- Keeps dust in along one long edge of a conveyor trough's cover; there is one on each side.
- Below: the trough's top flange, with a flat about 40 mm wide.
- Above: a flat steel cover, 3 mm thick and 1,907 mm long.
- Bolts: six M8 in a line 19 mm from the flat's outer edge, the first 34.5 mm from the cover's end, then every 320 mm. Round each bolt a steel spacer, 16 mm across and 2.5 mm thick, holds cover and flange apart.
- At both ends the cover meets a crosswise seal on a bar. No gap may remain there.
- The cover is thin, so the seal must yield to light pressure between bolts.
- Dusty hall from -10 to +40 °C, sand inside at up to 60 °C.
- Yearly need: 240.

A 3 mm cover held only every 320 mm cannot press hard on its seal. Solid rubber would lift it between the bolts. The gasket is therefore a strip of soft closed-cell EPDM foam, cut from 4 mm sheet.

The spacers set the gap at each bolt at 2.5 mm, so the foam is squeezed there by 1.5 mm, or 37.5%, however hard the bolts are tightened.

The strip is 32 mm wide, which leaves 5.5 mm of the flange's flat inside and 3 mm outside. Its seven holes are 18 mm across: the 16 mm spacers drop in with 1 mm of play all round and bear on the flange, not on foam. Beside each hole 7 mm of foam remains on both sides, so the seal line is not broken there.

It is as long as the cover, 1,907 mm, and so meets the crosswise seals at both ends.

The brief's six bolts alone do not seal reliably at the far end. The sixth stands 272.5 mm from there, and nothing else holds the cover down beyond it. Squeezed foam pushes back with roughly 30 kPa, or 1.9 N per millimetre of cover from both strips together. That would bend the free end of the 450 mm wide cover up by about 6 mm, far more than the 1.5 mm of squeeze, so the foam there would be left almost slack and dust could pass. The strip therefore has a seventh hole at 1,872.5 mm, 34.5 mm from the far end, for one more M8 bolt with its spacer on each side. The designers of the cover and the trough are asked for a 9 mm hole to match on each side, 238 mm beyond the sixth. Even if the cover hinged freely on the last two bolts, it would bow up between them by only 5 × 1.9 × 238⁴ / (384 × 210,000 × 1,012.5) = 0.4 mm, which leaves the foam there squeezed by 1.1 mm.

The model, in CadQuery:

```python
"""Cover gasket."""

import cadquery as cq

PLATE = 6
SECTION_L = 2000
TOP_HOLE_END = 40
TOP_HOLE_PITCH = 320
TOP_HOLE_COUNT = 7
TOP_HOLES = [TOP_HOLE_END + k * TOP_HOLE_PITCH for k in range(TOP_HOLE_COUNT)]  # from the section's end
GASKET_SEAT = 2
HEAD_Y = PLATE + GASKET_SEAT  # the first section begins
JOINT_Y = HEAD_Y + SECTION_L
SECOND_Y = JOINT_Y + GASKET_SEAT
HANGER_Y = HEAD_Y + TOP_HOLES[-1]
TAIL_BAR_Y = SECOND_Y + TOP_HOLES[-1]
BAR_W = 90
FOAM_T, FOAM_SEAT = 4, 2.5  # round the cover: free, and squeezed
SPACER_PLAY = 1  # of a spacer in the foam's hole
COVER_Y = HANGER_Y + BAR_W / 2 + FOAM_SEAT
COVER_L = TAIL_BAR_Y - BAR_W / 2 - FOAM_SEAT - COVER_Y
COVER_HOLES = [SECOND_Y + at - COVER_Y for at in TOP_HOLES[:-1]]
COVER_HOLES += [COVER_L - COVER_HOLES[0]]  # a seventh bolt holds the cover's far end down
COVER_GASKET_W = 32
WASHERS = {8: (8.4, 16, 1.6), 12: (13, 24, 2.5), 14: (15, 28, 2.5)}  # ISO 7089

gasket = (
    cq.Workplane("XY")
    .box(COVER_GASKET_W, COVER_L, FOAM_T, centered=(True, False, False))
    .faces(">Z")
    .workplane(origin=(0, 0, 0))
    .pushPoints([(0, at) for at in COVER_HOLES])
    .hole(WASHERS[8][1] + 2 * SPACER_PLAY)
)

result = gasket
```
